- One of two crossing levers in pliers for ball chain (4.5 mm beads, 6 mm pitch, 1 mm links). It cuts links, spreads a bead's seam and forms half of the bead closer.
- Datum: pivot axis; jaw along +x, jaws meet at y = 0, mid-thickness z = 0. Head 10 mm thick.
- Other lever: boss of radius 9.5 fills z < 0. Anvil 0.6 wide at z = −2, x 11.6–20.3. Sleeve notch, 4 mm round, at x 25.4. Bead cup at x 31. Bead seat at x 38.5, face at y = −2, with a 2.5 mm through hole.
- Pivot pin, fast in this lever: 6 mm, flaring at 90° to 9 mm at the face.
- Return spring 16 mm behind the pivot: 5.8 mm outside, 16 mm long shut.
- Opening stops at 48° on the other jaw's shoulder, 11.3 mm out at −61° when shut.
- Grip envelope behind the pivot, distance/−y: 30/2.4–18.4, 60/12.6–25.5, 80/16.6–27.5, 110/10.6–23.8.
- 200 N squeeze at 95 mm; damp; 20,000 yearly.

The lever needs a hard edge that resists damp, so it is stainless 420, drop forged, milled, hardened and ground.

At 200 N the knife sees up to 19,000 / 14.9 = 1,275 N. Its land is 0.2 mm, so it stays on the 0.6 mm anvil with 0.2 mm of error either way. On the boss side the bead room starts only at x 12.6, so the boss carries the knife's root.

The spreading cone is cut from the forging, because a separate pin would have about 3 mm of jaw to sit in. It is 5.3 mm wide at the base and 6.3 mm high, with a 1 mm radius at its foot, and its 0.3 mm tip passes into the seat's hole.

A 1.4 mm tooth enters the sleeve notch. The half cup is cut to the bead's 4.5 mm, and the lands beside it stand back 0.1 mm so that the edges end the stroke.

The spring sits in a 7 mm blind pocket. The back has long chamfers and a shallow pit.

CAD program (CadQuery, mm):

```python
"""Point lever. The cone that spreads a bead's seam is cut from the forging."""

from math import cos, radians, sin, sqrt, tan
import cadquery as cq

opening = 48
head_t, boss_r, corner_r = 10, 9.5, 1.1
boss_gap, lap_gap = 0.2, 0.04
shoulder_angle, shoulder_r = 61, 11.3  # jaw and shank meet here as the open stop, with no gap
shank_gap = 0.4
point_eye = (6, 8.6)
rivet_land = 0.2
tip_x, land_end = 42.7, 34
land_gap, edge_runout = 0.1, 1  # the lands stand back, so that the cutting edges meet first and end the stroke
back_mid = (22, 8.1)
back_bevel = [cq.Vector(7, 9.8), cq.Vector(31, 5.4), cq.Vector(tip_x, 2)]
nose_x, tip_t = 33.5, 8
point_nose = (1.8, 3.8)
cutter_from, cutter_to, cutter_depth, cutter_r = 10.6, 22.3, 2.3, 1
heel_x, heel_r = cutter_from + cutter_r, 1.5
knife_root = 12.6  # the point lever's boss runs on to here beside the knife and carries it
edge_z, edge_angle = 2, 60
knife_land = 0.2
bead_x, bead_d = 31, 4.5  # No. 10 ball chain
cup_squeeze = 0.05  # the cups have the bead's size and shut this much on it, so that its seam butts
link_d, mouth_z = 1.3, 5.3  # the bead's links lie in grooves, its neighbours in the mouths
crimp_x = 25.4
tooth_foot, tooth_top, tooth_h, tip_r = 2.3, 1.7, 1.4, 0.5
point_x, point_d, point_h, point_tip = 38.5, 5.3, 6.3, 0.3  # a light squeeze opens the end bead, a full one takes it off its link
pit_floor, pit_d = cq.Vector(34, 5.6), 0.8  # the small pit in the back of the point jaw
stock, draft, forge_r = 1, 6, 1.2
blank_r, blank_corner = 11.4, 2.2
blank_jaw = [(12, blank_r), (27, 9), (44.4, 5.3), (44.4, -0.6), (38.6, -6.6), (33, -2.8)]
shank_rows = [(2, 5.1, 12, 12), (20, 5.1, 12, 12), (24, 8, 9, 9.2)]  # x, y, width, thickness
tang_rows = [shank_rows[-1], (36, 11.5, 8, 9), (48, 15.2, 7, 8.4), (60, 18.8, 6, 7.2), (72, 21.3, 5.2, 6.4),
             (84, 21.9, 5, 6.6), (97, 19.9, 5.4, 7.6), (112, 16, 6.5, 8.6)]
tang_end = (114.5, 15.8, 3.5, 3)
pocket_x = 16
pocket_d = 7
pocket_mouth = 8.6
pocket_depth = 7.8
pocket_lean = 15
drill_cone = tan(radians(90 - 118 / 2))  # slope of a drill's point


def polar(r, angle):
    return r * cos(radians(angle)), r * sin(radians(angle))


def near(body, *spots):
    """The upright edges that stand nearest to the spots."""
    upright = body.edges("|Z")
    return body.newObject([upright.edges(cq.selectors.NearestToPointSelector(spot)).val() for spot in spots])


def tang_section(x, y, width, thick):
    lean = thick / 2 * sin(radians(draft))
    points = [(width / 2, 0), (width / 2 - lean, thick / 2), (lean - width / 2, thick / 2), (-width / 2, 0),
              (lean - width / 2, -thick / 2), (width / 2 - lean, -thick / 2)]
    section = cq.Wire.makePolygon([cq.Vector(x, y + across, up) for across, up in points], close=True)
    return section.fillet2D(forge_r, [v for v in section.Vertices() if abs(v.Z) > 1])


def tang_loft(rows, ruled=False):
    return cq.Workplane(obj=cq.Solid.makeLoft([tang_section(*row) for row in rows], ruled))


def forging():
    """The drop forging that both levers are cut from."""
    tang = (
        tang_loft(shank_rows, ruled=True)
        .union(tang_loft(tang_rows))
        .union(tang_loft([tang_rows[-1], tang_end]))
    )
    boss_end = polar(blank_r, 345)
    blank = (
        cq.Workplane("XY")
        .polyline([boss_end, *blank_jaw[::-1], (0, blank_r)])
        .threePointArc(polar(blank_r, 217.5), boss_end)
        .close()
        .val()
    )
    blank = blank.fillet2D(blank_corner, [v for v in blank.Vertices() if v.X > 1])
    return (
        cq.Workplane("XY")
        .add(blank)
        .toPending()
        .extrude(head_t / 2 + stock, taper=draft)
        .faces(">Z").edges().fillet(forge_r)
        .mirror("XY", union=True)
        .union(tang.rotate((0, 0, 0), (0, 0, 1), 180))
    )


pocket_way = cq.Vector(*polar(1, -90 - pocket_lean))
pocket_floor = cq.Vector(-pocket_x, -shank_gap) + pocket_way * pocket_depth
edge_end = cutter_to - cutter_r - edge_runout
bevel_slope = tan(radians(edge_angle / 2))
nose_slope = (head_t - tip_t) / 2 / (tip_x - nose_x)
seat_y, nose_back = point_nose
shoulder, stop = polar(shoulder_r, shoulder_angle), -shoulder_angle - opening
crimper = [(crimp_x - tooth_foot / 2, land_gap), (crimp_x - tooth_top / 2, -tooth_h),
           (crimp_x + tooth_top / 2, -tooth_h), (crimp_x + tooth_foot / 2, land_gap)]


def jaw(z, r):
    """The jaw's outline, from the boss circle of radius r round the tip and back to it."""
    return (
        cq.Workplane("XY", origin=(0, 0, z))
        .polyline([(r, 0), (edge_end, 0), (edge_end + edge_runout, land_gap), *crimper, (land_end, land_gap),
                   (land_end, seat_y), (tip_x, seat_y), (tip_x, nose_back)])
        .threePointArc(back_mid, shoulder)
        .lineTo(*polar(r, shoulder_angle))
    )


def shank(r):
    """The shank's outline outside the boss circle of radius r. The tang lies clear inside it."""
    return [(-sqrt(r**2 - shank_gap**2), -shank_gap), (-120, -shank_gap), (-120, -40), polar(40, stop), polar(r, stop)]


def rounded(half, *corners):
    half = near(half, (land_end, seat_y), *crimper[::3], *corners).fillet(corner_r)
    return near(half, (tip_x, nose_back), *crimper[1:3]).fillet(tip_r)


def machined():
    """The forging cut to its thickness, outline and lap."""
    corners = [polar(boss_r, angle) for angle in (0, shoulder_angle, 180, stop)]
    boss_shank = shank(boss_r)
    boss_half = (
        jaw(lap_gap / 2, boss_r)
        .threePointArc(polar(boss_r, 120), boss_shank[0])
        .polyline(boss_shank[1:], includeCurrent=True)
        .threePointArc(polar(boss_r, -50), (boss_r, 0))
        .close()
        .extrude(head_t / 2 - lap_gap / 2)
    )
    lap_r = boss_r + boss_gap
    lap_shank = shank(lap_r)
    lap_half = (
        jaw(-head_t / 2, lap_r)
        .threePointArc(polar(lap_r, 30), (lap_r, 0))
        .close()
        .polyline(lap_shank)
        .threePointArc(polar(lap_r, -145), lap_shank[0])
        .close()
        .extrude(head_t / 2 + lap_gap / 2)
    )
    return rounded(boss_half, *corners).union(rounded(lap_half, *corners[1:])).intersect(forging())


def cutter_relief(start):
    """The room above the cutting edge: it leaves a bevel and clears the beads."""
    return (
        cq.Workplane("YZ", origin=(start, 0, 0))
        .polyline([*[(y, knife_land / 2 + y * bevel_slope) for y in (-2, cutter_depth)],
                   (cutter_depth, head_t), (-2, head_t)])
        .close()
        .extrude(cutter_to - start)
        .edges()
        .filter(lambda e: e.Center().y > -1 and e.Center().z < head_t - 1)
        .fillet(cutter_r)
    )


def heel_relief():
    """The room behind the cutting edge for the other lever's boss. Its foot is round, as the jaw's load enters the boss there"""
    return (
        cq.Workplane("XY", origin=(heel_x - 3, cutter_depth - 3, lap_gap / 2))
        .rect(6, 6)
        .extrude(-head_t)
        .edges("|Z").fillet(heel_r)
        .faces(">Z").edges().fillet(cutter_r)
    )


def drilled(floor, way, d, depth):
    """A blind hole that ends in the drill's point."""
    return (
        cq.Workplane(cq.Plane(origin=floor, xDir=way, normal=(0, 0, 1)))
        .polyline([(-depth, 0), (d / 2 * drill_cone, 0), (0, d / 2), (-depth, d / 2)])
        .close()
        .revolve(360, (0, 0, 0), (1, 0, 0))
    )


part = (
    machined()
    .faces(">Z").workplane(origin=(0, 0, 0))
    .cskHole(point_eye[0], point_eye[1] + 2 * rivet_land, 90)
)

# Tapered nose
taper = (
    cq.Workplane("XZ")
    .polyline([(nose_x, head_t / 2), (tip_x + 1, tip_t / 2 - nose_slope), (tip_x + 1, head_t)])
    .close()
    .extrude(head_t, both=True)
)
part = part.cut(taper).cut(taper.mirror("XY"))

# Long chamfers on the back
for start, end in zip(back_bevel, back_bevel[1:]):
    way = (end - start).normalized()
    bevel = (
        cq.Workplane(cq.Plane(origin=start - way * 2, xDir=(-way.y, way.x, 0), normal=way))
        .polyline([(-1, head_t / 2 + 1), (3, head_t / 2 - 3), (3, head_t / 2 + 1)])
        .close()
        .extrude((end - start).Length + 4)
    )
    part = part.cut(bevel).cut(bevel.mirror("XY"))

# Cutting edge
part = part.cut(heel_relief())
for room in (cutter_relief(knife_root), cutter_relief(cutter_from).mirror("XY")):
    part = part.cut(room.translate((0, 0, -edge_z)))

# Closing cup, link groove and mouths
part = part.cut(cq.Workplane("XY").center(bead_x, 0).circle(link_d / 2).extrude(head_t, both=True))
for spot in ((bead_x, -cup_squeeze / 2, 0), (bead_x, 0, mouth_z), (bead_x, 0, -mouth_z)):
    part = part.cut(cq.Workplane("XY", origin=spot).sphere(bead_d / 2))

# Spring pocket with a chamfered mouth
part = part.cut(drilled(pocket_floor, pocket_way, pocket_d, pocket_depth + 2))
part = part.cut(cq.Workplane(obj=cq.Solid.makeCone(
    pocket_mouth / 2, 0, pocket_mouth / 2, cq.Vector(-pocket_x, -shank_gap, 0), cq.Vector(0, -1, 0))))

# Point and pit
part = part.union(cq.Workplane(obj=cq.Solid.makeCone(
    point_d / 2, point_tip / 2, point_h, cq.Vector(point_x, seat_y, 0), cq.Vector(0, -1, 0))))
part = part.edges(cq.selectors.NearestToPointSelector((point_x, seat_y, 0))).fillet(cutter_r)
part = part.cut(drilled(pit_floor, cq.Vector(0, -1, 0), pit_d, 1))

result = part
```
